- Side wall of a small robot that has to look made of cardboard.
- Datum: middle of the lower edge; y to the rear, z up.
- It fits between a front wall at y = −31 and the back pieces at y = 31. The lid rests on it at z = 46.5.
- A floor plate is glued to its inner face, z = 4.25 to 7.25.
- Behind it stands a plywood mount that takes the shoulder servo's torque. The servo's tab touches the outer face, 3 mm from the mount.
- The servo's case passes through at a tilt, filling 12.5 mm across, centred on y = 0, and z = 7.4 to 32. A lead of three 1.2 mm cores, 3.6 mm side by side, leaves its upper end and slides out with it.
- On one side of the robot another such lead enters just under the lid, before the lid is on.
- Load: at most 20 N pressed down through the lid.
- Dry rooms; 20 pieces a year.

The wall is there to be seen, so it is corrugated card, and the space between mount and tab makes it 3 mm thick. Its flutes run upright. Even with the whole 20 N on one wall, the card beside the servo carries 20 / 49.5 = 0.4 N per mm of its length, and such card bears about 4 before its edge crushes.

The panel is a plain 62 × 46.5 mm rectangle, laser cut. Its servo window is cut to size, with no play: card gives a little, and the opening then closes neatly round the case. A pass above it, 4.5 × 2.5 mm, lets the servo come out with its lead.

The second lead gets a notch in the upper edge, 4 mm wide and 5 mm deep with a round end. It is open at the top, so the lead is laid in sideways and its plug never has to go through. About 7 mm of card remains between notch and pass. Only one side needs the notch, but I cut it in both, so there is one part to make.

The part in FreeCAD (millimetres):

```python
"""Torso side, drawn flat: x runs along the wall and y up it from the middle of the lower edge, z through the card."""

import math
import FreeCAD as App
import Part
from FreeCAD import Vector

SERVO_L = 24
SERVO_W = 12.5
SERVO_NEAR = SERVO_W / 2
SERVO_FAR = SERVO_L - SERVO_NEAR
SERVO_MID = SERVO_L / 2 - SERVO_NEAR
TAB_Z = 16.5
TAB_L = 34
TORSO_W, TORSO_H, TORSO_Z = 72, 50, 60
TORSO_D = 68
WALL = 3  # single-wall corrugated board, drawn without its flutes
LID_T = 3.5
WALL_H = TORSO_H - LID_T
INNER_X, INNER_Y = TORSO_W / 2 - WALL, TORSO_D / 2 - WALL
LEAD_NOTCH = (4, 5)  # for the elbow's lead; both walls are cut alike
LEAD_PASS = (4.5, 2.5)  # over each shoulder window, so that the servo slides out with its lead
CANT = 7  # both shoulder shafts point this far below the horizontal, with the lower tab on the wall
SHOULDER_Z = 87
SHOULDER_X = TORSO_W / 2 + (SERVO_MID + TAB_L / 2) * math.sin(math.radians(CANT)) - TAB_Z * math.cos(math.radians(CANT))


def servo_window(inner, outer):
    """Middle height and length of the window that the canted shoulder servo needs in a wall from inner to outer, both measured sideways from the robot's middle. Heights are over the ground."""
    slope, stretch = math.tan(math.radians(CANT)), 1 / math.cos(math.radians(CANT))
    top = SHOULDER_Z - (inner - SHOULDER_X) * slope + SERVO_NEAR * stretch
    bottom = SHOULDER_Z - (outer - SHOULDER_X) * slope - SERVO_FAR * stretch
    return (top + bottom) / 2, top - bottom


def servo_cutout(inner, outer, play=0):
    """The servo's window with the pass for its lead; y is the height over the ground, where the wall's lower edge is at TORSO_Z."""
    middle, length = servo_window(inner, outer)
    width, height = SERVO_W + play, length + play
    window = Part.makeBox(width, height, WALL, Vector(-width / 2, middle - height / 2, 0))
    lead_pass = Part.makeBox(LEAD_PASS[0], length / 2 + LEAD_PASS[1], WALL, Vector(-LEAD_PASS[0] / 2, middle, 0))
    return window.fuse(lead_pass).removeSplitter()


def lead_notch():
    """The round-bottomed notch in the wall's upper edge."""
    width, depth = LEAD_NOTCH
    r = width / 2
    bottom, top = WALL_H - depth, WALL_H + depth
    arc = Part.Arc(Vector(-r, bottom + r, 0), Vector(0, bottom, 0), Vector(r, bottom + r, 0)).toShape()
    sides = Part.makePolygon([Vector(r, bottom + r, 0), Vector(r, top, 0), Vector(-r, top, 0), Vector(-r, bottom + r, 0)])
    return Part.Face(Part.Wire([arc] + sides.Edges)).extrude(Vector(0, 0, WALL))


cutout = servo_cutout(INNER_X, TORSO_W / 2)
side = Part.makeBox(2 * INNER_Y, WALL_H, WALL, Vector(-INNER_Y, 0, 0))
side = side.cut(cutout.translated(Vector(0, -TORSO_Z, 0)))
side = side.cut(lead_notch())

result = side.removeSplitter()
Part.show(result)
```
